A phenolic knob, moulded in place, needs a core that joins it to a valve stem. The knob's hub is 30 mm across and the knob 22.3 mm high, with a 0.5 mm recess in its top.

Take the core's lower face as datum, level with the knob's underside. The stem enters from there and ends at 14 mm. It is 9.47 mm in diameter and has a flat, 3.8 mm from its axis, from 2 mm up to its end. An M4 by 10 set screw bears on this flat at 7 mm.

The joint passes 2 N·m both ways and is undone now and then, for example before a hot bake. Moulding compound must not get into the stem's bore. Yearly quantity: 1,500.

A thread cut in phenolic would soon strip, so the set screw needs metal. Free-cutting brass C360 suits a small part that is turned, cross drilled and tapped.

The bush is 22 mm across and 18 mm high, which leaves 4 mm of phenolic around it in the hub. Its outside is knurled, so the moulding grips it against turning and pulling off.

The bore is 9.5 mm, only 0.03 mm over the stem, so the knob runs true. It is blind and 15 mm deep: the stem ends 1 mm short of the bottom, and the 3 mm of brass above keeps the compound out while the bush stands on its core pin. A 0.3 mm countersink leads the stem in.

The M4 hole, drilled and tapped after moulding, passes through one wall only, at 7 mm. That wall is 6.25 mm thick, which gives the screw almost nine threads.

The model, in FreeCAD:

```python
"""Knob bush."""

import FreeCAD as App
import Part
from FreeCAD import Vector

BREAK = 0.3
BONNET_D = 82.55
BUSH_D, BUSH_H, BUSH_BORE, BUSH_DEPTH = 22, 18, 9.5, 15
SET_Z = 7
SET_D = 4


def side_hole(d, z, start=0):
    """A round along +X at height z, from start out through the piece."""
    return Part.makeCylinder(d / 2, BONNET_D, Vector(start, 0, z), Vector(1, 0, 0))


bush = Part.makeCylinder(BUSH_D / 2, BUSH_H)  # knurled outside
bush = bush.cut(Part.makeCylinder(BUSH_BORE / 2, BUSH_DEPTH))
bush = bush.cut(Part.makeCone(BUSH_BORE / 2 + BREAK, BUSH_BORE / 2, BREAK))
bush = bush.cut(side_hole(SET_D, SET_Z))

result = bush.removeSplitter()
Part.show(result)
```
